If a rail guide on a gantry carriage lets go, this piece must catch under the beam's rear flange and stop the carriage from tipping. It is carried by the lower end of a steel post, 100 mm along the beam and 40 mm across it, which has two M12 threads 25 mm deep, 56 mm apart on its centre line. The post's near face stands 10 mm outside the flange's edge, and its end is 4 mm below the flange's underside. The catch may take 7 kN, in a hall with spatter and dust; in normal running nothing touches. Make 48 a year.

In normal running this is only a plate with 4 mm of air above it, so it needs strength but no bearing surface. It is S235 flat bar, 100 × 80 × 20 mm, sawn, drilled and blackened.

The 80 mm depth adds up from the neighbours: 40 mm under the post, 10 mm of gap and 30 mm of hook beneath the flange. Two 13.5 mm holes stand 20 mm from the outer edge, on the post's centre line.

With 7 kN at the middle of the hook, 45 mm from the screws, bending is 315 N·m. The section there, less both holes, is 73 × 20 mm, which gives 65 MPa. The plate also pries on its screws: 7 kN × 65 / 20 = 23 kN over two M12, well inside what class 12.9 screws hold.

The part in build123d (millimetres):

```python
"""Rear keeper."""

import math
from collections import namedtuple
from build123d import *

Cut = namedtuple("Cut", "kind name side level points size depth extra frame", defaults=[0, Location()])
CLEARANCE = {3: 3.4, 4: 4.5, 5: 5.5, 6: 6.6, 8: 9, 10: 11, 12: 13.5, 16: 17.5, 20: 22}


def grid(us, vs):
    return [(u, v) for u in us for v in vs]


def oblong(width, height, radius, centre=(0, 0)):
    return [(centre[0] + i * width / 2, centre[1] + j * height / 2, radius) for i, j in ((-1, -1), (1, -1), (1, 1), (-1, 1))]


def drilled(name, side, level, points, size, depth):
    return Cut("drill", name, side, level, points, size, depth)


LEAD_IN = 0.6
DECK_T = 30
KEEPER = (190, 50, 20)
KEEPER_Z = -139
KEEPER_POST = (100, 40, -KEEPER_Z - KEEPER[2] / 2 - DECK_T)
POST_HOLES = grid((-28, 28), [0])
REAR_KEEPER = (KEEPER_POST[0], 80, KEEPER[2])
REAR_KEEPER_CUTS = [drilled("screw holes", "-Z", 0, POST_HOLES, CLEARANCE[12], REAR_KEEPER[2] + 1)]
WAYS = {"+X": (1, 0, 0), "-X": (-1, 0, 0), "+Y": (0, 1, 0), "-Y": (0, -1, 0), "+Z": (0, 0, 1), "-Z": (0, 0, -1)}
ON_FLOOR = (Align.CENTER, Align.CENTER, Align.MIN)


def spot(side, level, point):
    u, v = point
    return Vector({"X": (level, u, v), "Y": (u, level, v), "Z": (u, v, level)}[side[1]])


def on(side, level, point=(0, 0)):
    """The place on a side of a piece whose z axis points out of it."""
    return Plane(spot(side, level, point), x_dir=(0, 1, 0) if side[1] == "X" else (1, 0, 0), z_dir=WAYS[side]).location


def mouths(cut, frame=Location()):
    return [frame * cut.frame * on(cut.side, cut.level, point) for point in cut.points]


def outline(corners, inset=0):
    """A face from corners (u, v, radius) that run anticlockwise, set in all round."""
    edges, ends = [], []
    for before, (u, v, radius), after in zip([corners[-1], *corners], corners, [*corners[1:], corners[0]]):
        corner = Vector(u, v)
        come, go = (corner - Vector(*before[:2])).normalized(), (Vector(*after[:2]) - corner).normalized()
        turn = math.atan2(come.cross(go).Z, come.dot(go))
        inward = Vector(0, 0, 1).cross(come + go).normalized()
        corner += inward * (inset / math.cos(turn / 2))
        radius = max(radius - inset * math.copysign(1, turn), 1) if radius else 0
        leg, rise = radius * abs(math.tan(turn / 2)), math.copysign(radius / math.cos(turn / 2) - radius, turn)
        ends.append((corner - come * leg, corner + inward * rise, corner + go * leg, radius))
    for (start, middle, end, radius), following in zip(ends, [*ends[1:], ends[0]]):
        edges += [Edge.make_three_point_arc(start, middle, end)] if radius else []
        edges.append(Edge.make_line(end, following[0]))
    return Face(Wire(edges))


def prism(corners, axis, start, end):
    """An outline drawn straight along an axis."""
    plane = {"X": Plane.YZ.offset(start), "Y": Plane.XZ.offset(-start), "Z": Plane.XY.offset(start)}[axis]
    return Solid.extrude(plane * outline(corners), Vector(WAYS["+" + axis]) * (end - start))


def revolved(profile, place=Location()):
    """A profile of (radius, z) turned about the z axis of a place."""
    return place * Solid.revolve(Face(Wire.make_polygon([(r, 0, z) for r, z in profile])), 360, Axis.Z)


def rod(diameter, start, end, place=Location()):
    return place * Solid.make_cylinder(diameter / 2, abs(end - start), Plane.XY.offset(min(start, end)))


def hole_depth(cut):
    """How deep the full diameter of the drill goes."""
    return cut.depth + {"tap": math.ceil(2 * cut.extra), "ream": cut.extra, "drill": 0}[cut.kind]


def drill_size(cut):
    return round(cut.size - {"tap": cut.extra, "ream": 0.2, "drill": 0}[cut.kind], 2)


def cutter(cut):
    """What one feature takes away, at the origin, opening toward +z."""
    if cut.kind in ("drill", "ream", "tap"):
        r, deep = drill_size(cut) / 2, hole_depth(cut)
        mouth = [(cut.size / 2, -cut.depth), (r, -cut.depth)] if cut.kind != "drill" else []
        return revolved([(0, 0.5), (cut.size / 2, 0.5), *mouth[:1 + bool(cut.extra)], (r, -deep), (0, -deep - r * math.tan(math.radians(31)))])
    if cut.kind == "seat":
        r = cut.size / 2
        return revolved([(0, 0), (r + LEAD_IN, 0), (r, -LEAD_IN), (r, -cut.depth), (0, -cut.depth)])
    end = cut.depth if cut.kind == "face" else -cut.depth
    return prism(oblong(*cut.size), "Z", 0, end) if isinstance(cut.size, tuple) else rod(cut.size, 0, end)


def machine(cuts):
    """Cuts the features, one pattern after another, from the part that is being built."""
    for cut in cuts:
        tool = cutter(cut)
        with Locations(*mouths(cut)):
            add(tool, mode=Mode.SUBTRACT)


size = REAR_KEEPER
cuts = REAR_KEEPER_CUTS
centre = (0, (KEEPER_POST[1] - REAR_KEEPER[1]) / 2)

with BuildPart() as part:
    with Locations(centre):
        Box(*size, align=ON_FLOOR)
    machine(cuts)

result = part.part
```
